- Diagonal strut of a swinging arm that lowers a small submersible from a catamaran. It keeps the cradle at the arm's end from folding under.
- Datum: the arm's pivot axis, at the middle of its 50 mm boom, which runs forward.
- Lower end: a 6 mm flange on the cradle's back, square to the boom. Its near face is 1,224 mm forward, its centre 421 mm below the boom's axis and 43.5 mm to port.
- Upper end: against a flat gusset, face 31 mm to port, which reaches 200 mm forward of the pivot. The arm's 50 mm cross tube lies on the pivot axis, and the strut must stop short of it.
- About 600 N of compression in waves.
- It dips in the sea at every launch, and drains through a 7 mm hole in the flange.
- 20 a year.

Compression over a long span makes buckling the thing to size for. A 25 x 2 mm 6061-T6 tube has 9,628 mm⁴. Over 1,250 mm with pinned ends it buckles at about 4,200 N, seven times the load.

The diameter also suits the gusset: with its axis 43.5 mm to port, a 25 mm tube just touches the face at 31 mm. It can then be welded along its side for about 165 mm, with no notch to cut.

The strut slopes 19° to the boom. Its lower end is sawn at that angle and so lies flat on the flange, with the drain hole inside the bore. The upper end is sawn square, because it lies beside the gusset and meets nothing: it stops 45 mm from the pivot axis, 20 mm clear of the cross tube. Two cuts finish the piece.

The model, in CadQuery:

```python
"""Boom brace, along X about its own middle: the lower end is at -X, and +Y is the underside."""

from math import cos, radians, tan
import cadquery as cq

LUG_T = 6
CRADLE_BACK = -1230
BRACE_D = 25
BRACE_ANGLE = 19
BRACE_START = 45


def sawn(length, w, wall, mitres=(0, 0)):
    """A length of round tube along X about the origin; a mitre lengthens its +Y side."""
    low, high = (w * tan(radians(mitre)) for mitre in mitres)
    outline = (
        cq.Workplane("XY")
        .polyline([
            (-length / 2 - low, w),
            (length / 2 + high, w),
            (length / 2 - high, -w),
            (-length / 2 + low, -w),
        ])
        .close()
        .extrude(w, both=True)
    )
    return (
        cq.Workplane("YZ")
        .circle(w / 2)
        .circle(w / 2 - wall)
        .extrude(length / 2 + w, both=True)
        .intersect(outline)
    )


BRACE_L = (-CRADLE_BACK - LUG_T) / cos(radians(BRACE_ANGLE)) - BRACE_START

brace = sawn(BRACE_L, BRACE_D, wall=2, mitres=(BRACE_ANGLE, 0))

result = brace
```
